When a robotic mower drives into its dock, two sprung contacts press on its front and charge it at 21 V and 4 A; this part is the mower's half of one contact, out in the rain all season. Measured from the lamp midway between the two contacts, the flat plastic face behind it has pilot holes for 2.9 mm screws at 22 and 58 mm and a 3 mm hole for the lead at 29 mm, all on one level, and the dock's contact arrives at 40 mm, up to 12 mm off sideways and 5 mm off in height. The face is free from 10 to 70 mm from the lamp's centre and 13 mm above and below that level, and 40,000 parts are needed a year.

A flat strip is enough, since the dock's contact brings the spring. It measures 48 x 14 x 0.76 mm.

The two 3.3 mm holes are 36 mm apart, to suit the pilots. Between the screw heads some 30 mm stays clear, so the contact may land 15 mm to either side, against the 12 asked. The height of 14 mm covers 5 mm up and down with 2 to spare. The strip also covers the lead's hole, so the lead can be soldered to its back, out of sight.

Brass C260 conducts and solders well; its 10.6 mm² section hardly warms at 4 A. Nickel plating keeps the face from tarnishing in the rain. One stroke of a compound die pierces and blanks the strip, and the corners are rounded to 2 mm.

The part in CadQuery (millimetres):

```python
"""Charging strip. The origin is the middle of its back, 40 mm from the lamp's centre; x runs along the strip, z toward the dock."""

import cadquery as cq

SMALL_CLEAR = 3.3
STRIP_L = 48
STRIP_W = 14
STRIP_T = 0.76
STRIP_PITCH = 36

strip = (
    cq.Workplane("XY")
    .rect(STRIP_L, STRIP_W)
    .extrude(STRIP_T)
    .edges("|Z")
    .fillet(2)
    .cut(
        cq.Workplane("XY", origin=(0, 0, -1))
        .rarray(STRIP_PITCH, 1, 2, 1)
        .circle(SMALL_CLEAR / 2)
        .extrude(3)
    )
)

result = strip
```
